Guard wanted for the front of a wheelchair's left track, to keep the user's foot and trousers off the moving belt. 150 a year.

Datum: the floor under the middle axle, on the chair's centre line; x forward, y left, z up. The body offers two M8 threads at x 104, z 145 and 280, on a face at y = 171. The belt's inner edge runs at y = 183. Its cleats' tips follow a line from x 100, z 388 down to x 431, z 252, then a 104 mm radius about the front axle at x 392, z 156.

The front axle's M10 bolt goes in from inboard and clamps against the wheel's bearing at y = 183. It can steady the guard, but moves between x 375 and 407 as the belt is tensioned. Another axle's bolt head, 18.5 mm across, sits at x 205, z 104 and reaches in to y = 173. The user's feet are inboard, with boots that kick. Mud, snow and stones.

There are only 12 mm between body and belt, so the guard is a single 3 mm sheet lying flat on the body's face. It leaves 9 to the belt. S235, laser-cut with one bend and powder coated, needs no tooling at this number.

Its top edge slopes from z 411 at the rear to 230 at the front, just above the cleats' tips. There a flange, 44 wide, leans out at 45 degrees over the belt's edge, so a trouser leg slides off instead of being drawn in. The bend also stiffens the long edge against kicks.

Two 9 mm holes take the body's bolts. The front axle's bolt passes through an 11 wide slot, long enough for all its travel. A spacer on it, 9 long and 22 across, fills the gap from the sheet to the wheel's bearing; without it the bolt would draw the sheet toward the belt. A notch 28 wide, open at the bottom edge, clears the other bolt's head, which would otherwise touch the sheet.

The cleats' tips reach x 496, and 511 with the axle fully forward. A sheet that ended at x 461 would leave 35 to 50 mm of moving belt where a toe can touch it. So the sheet runs on to x 494, its front edge an 87 mm radius about x 407, z 156, then straight up to the flange's end at x 480. That covers the belt up to the foot of its 17 mm cleats, even with the axle fully forward. With the axle at x 392 to 407 the cleats' tips still stand 2 to 17 mm ahead of the sheet, and they must, or a kerb would strike the sheet before the belt could climb it. The sheet leads only with the axle behind x 390, where it is slid to fit a belt. A toe can still touch those tips, so the footrest's designer is asked for a strap round each ankle, 25 wide to pass through the footplate's 30 mm holes, that holds the boots' toes behind x 480, where the sheet is beside them.

The part in CadQuery (millimetres):

```python
"""Left fender."""

import math
import cadquery as cq

CLEAR = {3: 3.4, 4: 4.5, 5: 5.5, 6: 6.6, 8: 9, 10: 11, 12: 12.2}  # clearance holes by thread
AXLES = [(-380, 113), (-206, 104), (0, 104), (205, 104), (392, 156)]
TUB_Y = 171
FENDER_Y, FENDER_T, FENDER_BOLTS = TUB_Y, 3, [(104, 145), (104, 280)]  # inner face, thickness, and the body's two M8 threads (x, z)


def plate(plane, corners):
    """A plate that stands FENDER_T thick on plane, a polygon of corners (x, y) or (x, y, radius)."""
    body = cq.Workplane(plane).polyline([c[:2] for c in corners]).close().extrude(FENDER_T)
    for x, y, radius in [c for c in corners if len(c) == 3]:
        middle = plane.toWorldCoords((x, y, FENDER_T / 2)).toTuple()
        body = body.edges(cq.selectors.NearestToPointSelector(middle)).fillet(radius)
    return body


def make_right_fender():
    side, front = cq.Plane.named("XZ", (0, -FENDER_Y, 0)), AXLES[-1]
    rear_top, front_top = (100, 411), (480, 230)
    run = math.dist(rear_top, front_top)

    # the 87 radius follows the foot of the cleats when the front axle is fully forward, at x 407
    web = plate(side, [(rear_top[0] - 12, 98, 10), (473, 98, 15), (500, 138, 87), front_top, rear_top, (rear_top[0] - 12, 330, 60)])
    web = (
        web.copyWorkplane(cq.Workplane(side))
        .pushPoints(FENDER_BOLTS)
        .circle(CLEAR[8] / 2)
        .cutThruAll()
        .pushPoints([(front[0] - 9, front[1])])
        .slot2D(58 + CLEAR[10], CLEAR[10])
        .cutThruAll()
        .pushPoints([(AXLES[-2][0], AXLES[-2][1] - 10)])
        .slot2D(20 + 28, 28, 90)  # clears the fourth axle's bolt head; open at the bottom edge
        .cutThruAll()
    )

    # a bend of inner radius FENDER_T along the sloping top edge
    start = (rear_top[0], -FENDER_Y, rear_top[1])
    along = (front_top[0] - rear_top[0], 0, front_top[1] - rear_top[1])
    bend = (
        cq.Workplane(cq.Plane(origin=start, xDir=along, normal=(along[2], 0, -along[0])))
        .rect(run, FENDER_T, centered=False)
        .revolve(45, (0, 2 * FENDER_T), (1, 2 * FENDER_T))
    )

    # the flange, laid out flat and turned up about the axis of the bend
    axis_y = -FENDER_Y - 2 * FENDER_T
    flange = plate(
        cq.Plane(origin=start, xDir=along, normal=(0, -1, 0)),
        [(0, 0), (run, 0), (run - 8, 44, 36), (6, 44, 30)],
    ).rotate((rear_top[0], axis_y, rear_top[1]), (front_top[0], axis_y, front_top[1]), 45)

    return web.union(bend).union(flange)


result = make_right_fender().mirror("XZ")
```
